Heights count up from the face where a rubber suction cup's neck butts against this fitting, which joins the cup to a gripper and houses its valve and filter. Above, it screws at 5 N m into a G3/8 port (11 mm of thread, face flat over 25 mm) with a 15 × 2.5 mm O-ring, and takes an 11.51 mm filter sleeve, 6 mm long, flush with its end. Below, the neck's bore is 15.2 mm with a 17.4 mm mouth, down to a ledge at −8.2 mm over an 18.5 mm well. A 9 × 1 mm valve disc rests at −2.8 mm and must rise 0.8 mm to a flat seat; its cage is 11.9 mm wide, with posts up to −1.2 mm and 12.8 mm barbs catching at −10.3 mm. The cup pulls 96 N down and 50 N sideways at −17.5 mm; the limit is 20 g, for 5,000 a year.

Concentric bores, a thread and a 20 g limit point to turned aluminium, 6061-T6, with milled flats. It comes to about 14 g.

The spigot is 16 mm, 0.8 mm over the neck's bore, and seals by that grip. An 18.5 mm collar catches at −8.5 mm, 0.3 mm past the ledge. Its 30 degree nose starts at 15.5 mm and so enters the mouth freely.

The flange is 28 mm wide and 6 mm high, with flats for a 24 mm spanner. Its chamfer leaves a 24 mm seat, inside the port's flat. A recess 1.9 mm deep squeezes the O-ring by 24 percent.

Inside, a 12 mm chamber ends in a flat seat at −1 mm round a 6 mm bore. A 13.1 mm groove takes the barbs. A shoulder stops the sleeve.

Tightening pulls with about 1,500 N; even if the thinnest section, 72 mm² at the thread root round the sleeve, carried it all, that is 21 MPa. The cup's loads add about 8 MPa.

The model, in CadQuery:

```python
"""Fitting."""

from math import radians, tan
import cadquery as cq

FLANGE_D, FLANGE_H, FLANGE_CHAMFER = 28, 6, 2
FLATS = 24
RECESS_D = 21
RECESS_DEPTH = 1.9  # the gripper's face squeezes the O-ring by 24 %
STEM_H = 10
UNDERCUT_D, UNDERCUT_H = 14.8, 2
THREAD_D, THREAD_MINOR, PITCH, THREAD_ANGLE = 16.662, 14.95, 1.337, 55  # G3/8 A, ISO 228-1
THREAD_ROOT = PITCH / 6  # the round root of the Whitworth form is a flat
THREAD_START = 0.5  # the groove crosses +x this far above the stem's end
THREAD_CHAMFER = (THREAD_D - UNDERCUT_D) / 2  # at both ends, to below the root
FOOT_SLOPE = tan(radians(30))  # of the chamfer that runs into the undercut
SPIGOT_D, SPIGOT_L = 16, 11.5
COLLAR_D, COLLAR_H, COLLAR_ROUND = 18.5, 3, 0.2
NOSE_L, NOSE_ANGLE = 2.6, 30  # the collar's lead-in
NOSE_D = COLLAR_D - 2 * NOSE_L * tan(radians(NOSE_ANGLE))
CATCH_Z = COLLAR_H - SPIGOT_L
TOP_Z = FLANGE_H + STEM_H
RECESS_Z = FLANGE_H - RECESS_DEPTH
THREAD_Z = FLANGE_H + UNDERCUT_H
CHAMBER_D, CHAMBER_H = 12, 10.5
CHAMBER_LEAD = 0.5  # leads the barbs in
SNAP_GROOVE_D, SNAP_GROOVE_W, SNAP_LAND = 13.1, 1.5, 1.2  # for the barbs of the valve cage
SEAT_D = 6
FUNNEL_D, FUNNEL_L, DRILL_POINT = 9, 3, 140  # room under the mesh
CORNER_R = 0.2
SEAT_Z = CHAMBER_H - SPIGOT_L
SNAP_Z = SNAP_LAND - SPIGOT_L
SLEEVE_D = 11.5
SLEEVE_H = 6
SLEEVE_Z = TOP_Z - SLEEVE_H


def corner(point):
    """Selects the vertex of a section at the given (radius, height) point."""
    return cq.selectors.NearestToPointSelector((*point, 0))


def thread_turn():
    """One right-hand turn of the thread's groove, starting on +x at z = 0."""
    root_r, out_r = THREAD_MINOR / 2, THREAD_D / 2 + 0.1
    half = THREAD_ROOT / 2 + (out_r - root_r) * tan(radians(THREAD_ANGLE / 2))
    return (
        cq.Workplane("XZ")
        .polyline([(root_r, -THREAD_ROOT / 2), (out_r, -half), (out_r, half), (root_r, THREAD_ROOT / 2)])
        .close()
        .sweep(cq.Wire.makeHelix(PITCH, PITCH, root_r), isFrenet=True)
    )


funnel_z = SLEEVE_Z - FUNNEL_L
point = (FUNNEL_D - SEAT_D) / 2 / tan(radians(DRILL_POINT / 2))
catch = (COLLAR_D / 2, CATCH_Z)
sleeve_stop, seat_rim = (SLEEVE_D / 2, SLEEVE_Z), (CHAMBER_D / 2, SEAT_Z)
spigot = [(NOSE_D / 2, -SPIGOT_L), (COLLAR_D / 2, NOSE_L - SPIGOT_L), catch, (SPIGOT_D / 2, CATCH_Z), (SPIGOT_D / 2, 0)]
flange = [(FLANGE_D / 2, 0), (FLANGE_D / 2, FLANGE_H - FLANGE_CHAMFER), (FLANGE_D / 2 - FLANGE_CHAMFER, FLANGE_H)]
recess = [(RECESS_D / 2, FLANGE_H), (RECESS_D / 2, RECESS_Z), (UNDERCUT_D / 2, RECESS_Z), (UNDERCUT_D / 2, THREAD_Z)]
stem = [(THREAD_D / 2, THREAD_Z + THREAD_CHAMFER * FOOT_SLOPE), (THREAD_D / 2, TOP_Z - THREAD_CHAMFER), (THREAD_D / 2 - THREAD_CHAMFER, TOP_Z)]
filter_bore = [(SLEEVE_D / 2, TOP_Z), sleeve_stop, (FUNNEL_D / 2, SLEEVE_Z), (FUNNEL_D / 2, funnel_z), (SEAT_D / 2, funnel_z - point)]
valve_bore = [(SEAT_D / 2, SEAT_Z), seat_rim, (CHAMBER_D / 2, CHAMBER_LEAD - SPIGOT_L), (CHAMBER_D / 2 + CHAMBER_LEAD, -SPIGOT_L)]
groove = thread_turn()
turns = int((TOP_Z + THREAD_START - THREAD_Z) / PITCH) + 2

section = (
    cq.Sketch()
    .polygon([*spigot, *flange, *recess, *stem, *filter_bore, *valve_bore, spigot[0]])
    .vertices(corner(catch))
    .fillet(COLLAR_ROUND)
    .reset()
    .vertices(corner(sleeve_stop) + corner(seat_rim))
    .fillet(CORNER_R)
    .reset()
)
fitting = cq.Workplane("XZ").placeSketch(section).revolve(360, (0, 0, 0), (0, 1, 0))
# Snap groove
fitting = fitting.cut(
    cq.Workplane("XY").workplane(offset=SNAP_Z).circle(SNAP_GROOVE_D / 2).extrude(SNAP_GROOVE_W)
)
# Wrench flats
fitting = fitting.cut(
    cq.Workplane("XY").rect(2 * FLANGE_D, 2 * FLANGE_D).rect(FLANGE_D + 1, FLATS).extrude(FLANGE_H)
)
# G3/8 thread, from the stem's end into the undercut
for k in range(turns):
    fitting = fitting.cut(groove.translate((0, 0, TOP_Z + THREAD_START - k * PITCH)))

result = fitting
```
